A child's wrist-driven prosthetic hand needs a forearm shell that carries its hinge and anchors its closing cords; 30 are needed a year, for skin contact, rain and up to 40 °C. Measured from the wrist axis, the arm is 38 mm wide at the axis and 55 mm at 80 mm behind it, the shell may reach 95 mm back, and the palm's ears turn outside it with inner faces at ±27 mm, on two 7 mm pins, their shanks cut flat on two sides in line with their heads, that each bring up to 130 N at ±28.7 mm and whose 9 mm high, 1.6 mm thick heads (3.2 mm toward the hand, 2.2 toward the elbow) must neither turn nor touch the skin. On the back, 25 mm below the axis, it holds a cord block by a 60° dovetail tongue, 13.6 mm wide at the neck, 2.8 deep and 24 long from 34 mm behind the axis, which the cords pull forward with 160 N; a clip behind it has barbs 0.9 mm proud with backs at 61.7 mm, and an 18 mm strap closes over the arm.

The shell has to be scaled to each arm, so I print it in PLA, rim down, with support under the arch. It is an open trough with 3.6 mm walls, so the arm lies in from above. The inside widens from the wrist to 63 mm at 79 mm back.

The ears thicken inward to 5.6 mm. A recess sinks each pin head flush and stops it turning, which leaves 4 mm of 7.2 mm seat. The pull comes 4.2 mm outside its middle, so its edge sees 1 + 6 × 4.2/4 = 7.3 times the mean pressure.

The cords press the pin toward the elbow, where its flat is 2 × √(3.5² − 2.2²) = 5.4 mm wide and would miss a round seat. Only 7 − 5.4 = 1.6 mm would bear, so the edge would see 130/(1.6 × 4) × 7.3 = 148 MPa, and PLA yields at about 60. So the seat has a flat on its elbow side, 2.35 mm from the axis and in line with the recess's wall. The pin bears on that flat, 5.4 mm wide, and the edge sees 130/(5.4 × 4) × 7.3 = 44 MPa. I print the seat to size, as a drill would cut the flat away.

A 26 mm wide saddle on the back gives depth for the dovetail groove, 14.5 mm at the mouth, where its sharp lips are cut back, and 3 deep. It is closed at the front, so the cords pull the block against solid material. The clip's barbs catch in a 20 mm wide cross slot.

Two slots in each side, open over 26 mm, take the strap.

CAD program (build123d, mm):

```python
"""Gauntlet."""

import math
from collections import namedtuple
from build123d import *

GAP = 0.5  # between faces that pass each other
PLAY = 0.3  # pins in their bores, heads in their pockets
PUSH_FIT = 0.2  # seats that don't turn
Pin = namedtuple("Pin", "d under over head waist leg root neck barb barb_l")
WRIST_PIN = Pin(d=7, under=2.2, over=3.2, head=(1.6, 9, 5.4), waist=5.8, leg=9.6, root=1.6, neck=1.6, barb=0.55, barb_l=1.4)
WRIST_SEAT_BORE = WRIST_PIN.d + PUSH_FIT
EAR_IN = 27
CUFF_L, CUFF_SIDE_L, CUFF_WALL, CUFF_RIM, CUFF_BACK, CUFF_BEND_R = 79, 85, 3.6, 7, -21.6, 15
CUFF_FRONT, CUFF_HALF_FRONT, CUFF_HALF_REAR, CUFF_CORNER = 11.5, EAR_IN - GAP, 36, 7
CUFF_THROAT, CUFF_EAR_T, CUFF_SCOOP, CUFF_SCOOP_R = (8.5, -11), 5.6, 14.5, 60
CUFF_FLARE = (CUFF_HALF_REAR - CUFF_HALF_FRONT) / (CUFF_SIDE_L + 1 - CUFF_FRONT)
SLOT_FROM, SLOT_OPEN_FROM, SLOT_TO, SLOT_H, SLOT_Z, SLOT_SINK = 20, 47, 73, 2.4, (0, -6.6), 1.6
SADDLE_FROM, SADDLE_W, SADDLE_BACK = 18, 26, -25
DOVETAIL_FROM = 34
DOVETAIL_MOUTH = 14
DOVETAIL_DEPTH = 3
DOVETAIL_ANGLE = 60
CATCH_AT, CATCH_L, CATCH_W = 60.5, 3, 20
WRIST_SEAT = CUFF_HALF_FRONT - CUFF_EAR_T + WRIST_PIN.head[0]
STANDING = (Align.CENTER, Align.CENTER, Align.MIN)


def brick(xs, ys, zs):
    """A box between two values of each of x, y and z."""
    return Solid.make_box(*(abs(b - a) for a, b in (xs, ys, zs)), Plane((min(xs), min(ys), min(zs))))


def rod(d, start, end):
    """A cylinder from one point to another."""
    way = Vector(end) - Vector(start)
    return Solid.make_cylinder(d / 2, way.length, Plane(start, z_dir=way))


def about(size, middle=0):
    """Both ends of a size that lies about a middle."""
    return middle - size / 2, middle + size / 2


def seated(seat, way, top=-1):
    """A pin's place: along y from its seat, with its top toward +x or -x."""
    return Location(Plane((0, seat, 0), x_dir=(0, way, 0), z_dir=(top, 0, 0)))


def head_pocket(size):
    """Room for a pin's head, which keeps the pin from turning."""
    thick, wide, high = size.head
    return brick((-2 * thick, 0), about(wide + PLAY), about(high + PLAY, high / 2 - size.under))


def dovetail(play=0, stem=0, z=SADDLE_BACK):
    """Corners of the dovetail's section, whose mouth lies at z; a tongue has play, and a stem out of the mouth."""
    mouth, depth = DOVETAIL_MOUTH / 2 - play, DOVETAIL_DEPTH - play
    root = mouth + depth / math.tan(math.radians(DOVETAIL_ANGLE))
    half = [(mouth, z - stem)] * bool(stem) + [(mouth, z), (root, z + depth)]
    return half + [(-y, height) for y, height in reversed(half)]


def cuff_ear():
    """The boss on the inside of a gauntlet's ear."""
    with BuildPart() as ear:
        with BuildSketch(Plane.YZ.offset(-WRIST_PIN.head[0])):
            Circle(CUFF_RIM)
        extrude(amount=CUFF_EAR_T)
        fillet(ear.edges().sort_by(Axis.X)[0], 1.2)
    return ear.part


with BuildPart() as cuff:
    # A trough, parallel at the ears and flaring toward the elbow
    for wall, mode in ((0, Mode.ADD), (CUFF_WALL, Mode.SUBTRACT)):
        for x, half in ((-CUFF_RIM - 1, CUFF_HALF_FRONT), (CUFF_FRONT, CUFF_HALF_FRONT), (CUFF_SIDE_L + 1, CUFF_HALF_REAR)):
            with BuildSketch(Plane.YZ.offset(x)):
                with Locations((0, CUFF_RIM)):
                    RectangleRounded(2 * (half - wall), 2 * (CUFF_RIM - CUFF_BACK - wall), CUFF_BEND_R - wall)
        loft(ruled=True, mode=mode)
    with BuildSketch(Plane.XZ) as side:
        with BuildLine():
            Polyline((0, -CUFF_RIM), CUFF_THROAT, (CUFF_FRONT, CUFF_BACK + CUFF_WALL), (CUFF_FRONT + 2, SADDLE_BACK), (CUFF_L, SADDLE_BACK),
                     (CUFF_L, CUFF_BACK + CUFF_CORNER), (CUFF_SIDE_L, -CUFF_RIM), (CUFF_SIDE_L, CUFF_RIM), (0, CUFF_RIM))
            CenterArc((0, 0), CUFF_RIM, 90, 180)
        make_face()
        fillet([side.vertices().sort_by_distance((*corner, 0))[0] for corner in (CUFF_THROAT, (CUFF_SIDE_L, CUFF_RIM), (CUFF_SIDE_L, -CUFF_RIM))], CUFF_CORNER)
    extrude(amount=2 * CUFF_HALF_REAR, both=True, mode=Mode.INTERSECT)
    chamfer([edge for edge in cuff.edges().group_by(Axis.Z)[-1] if edge.length > CUFF_L / 2], 0.8)
    # Strap slots, sunk from outside and open in their rear half
    with BuildSketch(*[Plane((CUFF_FRONT, way * CUFF_HALF_FRONT, z), x_dir=(1, way * CUFF_FLARE, 0), z_dir=(CUFF_FLARE, -way, 0)) for way in (1, -1) for z in SLOT_Z]):
        with Locations(((SLOT_FROM + SLOT_TO) / 2 - CUFF_FRONT, 0)):
            SlotOverall(SLOT_TO - SLOT_FROM + 2, SLOT_H + 1)
    extrude(amount=SLOT_SINK, both=True, mode=Mode.SUBTRACT)
    with BuildSketch(Plane.XZ):
        with Locations(*[((SLOT_OPEN_FROM + SLOT_TO) / 2, z) for z in SLOT_Z]):
            SlotOverall(SLOT_TO - SLOT_OPEN_FROM, SLOT_H)
    extrude(amount=2 * CUFF_HALF_REAR, both=True, mode=Mode.SUBTRACT)
    # Saddle with the dovetail, and the catches for the clip
    with BuildSketch(Plane.XY.offset(SADDLE_BACK)):
        with Locations((SADDLE_FROM + SADDLE_W / 2, 0)):
            Circle(SADDLE_W / 2)
            Rectangle(CUFF_L - SADDLE_FROM - SADDLE_W / 2, SADDLE_W, align=(Align.MIN, Align.CENTER))
    extrude(amount=CUFF_BACK - SADDLE_BACK + 1)
    fillet(cuff.edges().group_by(Axis.Z)[0].sort_by(Axis.X)[:-1], 2)
    with BuildSketch(Plane.YZ.offset(DOVETAIL_FROM)):
        Polygon(*dovetail(), align=None)
        with Locations((0, SADDLE_BACK)):
            Rectangle(DOVETAIL_MOUTH + GAP, DOVETAIL_DEPTH)
    extrude(amount=CUFF_L, mode=Mode.SUBTRACT)
    add(brick(about(CATCH_L, CATCH_AT), about(CATCH_W), (SADDLE_BACK, SADDLE_BACK + DOVETAIL_DEPTH)), mode=Mode.SUBTRACT)
    # Scoop in the front edge
    with Locations((CUFF_SCOOP - CUFF_SCOOP_R, 0, SADDLE_BACK)):
        Cylinder(CUFF_SCOOP_R, CUFF_THROAT[1] - SADDLE_BACK, align=STANDING, mode=Mode.SUBTRACT)
    # Thick ears, which seat the wrist pins; the cords press each pin's flat on the seat's own, so the seat is never drilled
    for way in (1, -1):
        place = seated(way * WRIST_SEAT, way)
        add(place * cuff_ear())
        seat = rod(WRIST_SEAT_BORE, (-CUFF_EAR_T, 0, 0), (CUFF_EAR_T, 0, 0)).split(Plane.XY.offset(-WRIST_PIN.under - PLAY / 2))
        add([place * head_pocket(WRIST_PIN), place * seat], mode=Mode.SUBTRACT)

result = cuff.part
```
